A bought swivel caster is 12 mm too short to hold a small robot's floor level, and something must fill the gap. Take the datum at the caster's swivel axis, with z up from the top of its plate; x runs along the robot.

- Below: a plate 38 x 32 x 1.2, with holes at (±15,±11.5) for 2.9 x 8 screws driven from underneath.
- Above, at z 12: a floor 4 thick, with holes at (±9,±5.5) for 2.9 x 13 screws driven from inside, and a central recess 7.4 x 6.4, 1.5 deep.
- Motor straps pass on both sides, beyond y ±12.5 and above z 7.5; the motors' cans hang lower, beyond y ±15.5.
- The caster pushes up with up to 55 N, 18 mm off its swivel axis, in any direction.
- One a year, used indoors.

The plate wants a wide foot, and the straps leave only a narrow way up, so the part is a foot with a neck.

The foot is 37 x 30 and 6.4 thick. It ends about 1 mm under the straps, which gives the caster's screws all the thread there is room for. The neck is 19 wide, 3 mm clear of each strap, and runs the full 37 of length. It stays that long because the caster's offset load tips the part with up to 55 x 18 = 990 N mm, and a long neck bears well against the floor. The upper screws get 9 mm of thread in it.

A tongue of 7 x 6 x 1.2 finds the floor's recess, so the holes line up before a screw is started. The part is symmetrical and fits either way round.

I print it in PETG, standing on its foot, which keeps the 2.3 pilot holes upright and round.

CAD program (CadQuery, mm):

```python
"""Caster spacer. A foot for the caster's plate, and a neck with a tongue that locates it under the floor; it fits either way round."""

import cadquery as cq

BOX_Z = 45
PILOT = 2.3
LEAD_IN = 0.4
TONGUE_L, TONGUE_W, TONGUE_H = 7, 6, 1.2
CASTER_H = 33
CASTER_HOLES = [(x, y) for x in (-15, 15) for y in (-11.5, 11.5)]
CASTER_SPACER = BOX_Z - CASTER_H
SPACER_L, SPACER_W, SPACER_R, SPACER_FOOT_T, SPACER_NECK_W = 37, 30, 3.5, 6.4, 19  # its neck rises between the motors' straps
FLOOR_SCREWS = [(x, y) for x in (-9, 9) for y in (-5.5, 5.5)]
UP = (True, True, False)

spacer = (
    cq.Workplane("XY")
    .box(SPACER_L, SPACER_W, SPACER_FOOT_T, centered=UP)
    .edges("|Z")
    .fillet(SPACER_R)
    .union(cq.Workplane("XY").box(SPACER_L, SPACER_NECK_W, CASTER_SPACER, centered=UP))
    .union(cq.Workplane("XY").box(TONGUE_L, TONGUE_W, CASTER_SPACER + TONGUE_H, centered=UP))
    .faces(">Z")
    .edges()
    .chamfer(LEAD_IN)
)
spacer = (
    spacer.faces("<Z")
    .workplane(origin=(0, 0, 0))
    .pushPoints(CASTER_HOLES)
    .cskHole(PILOT, PILOT + 2 * LEAD_IN, 90)
    .copyWorkplane(cq.Workplane("XY", origin=(0, 0, CASTER_SPACER)))
    .pushPoints(FLOOR_SCREWS)
    .cskHole(PILOT, PILOT + 2 * LEAD_IN, 90)
)

result = spacer
```
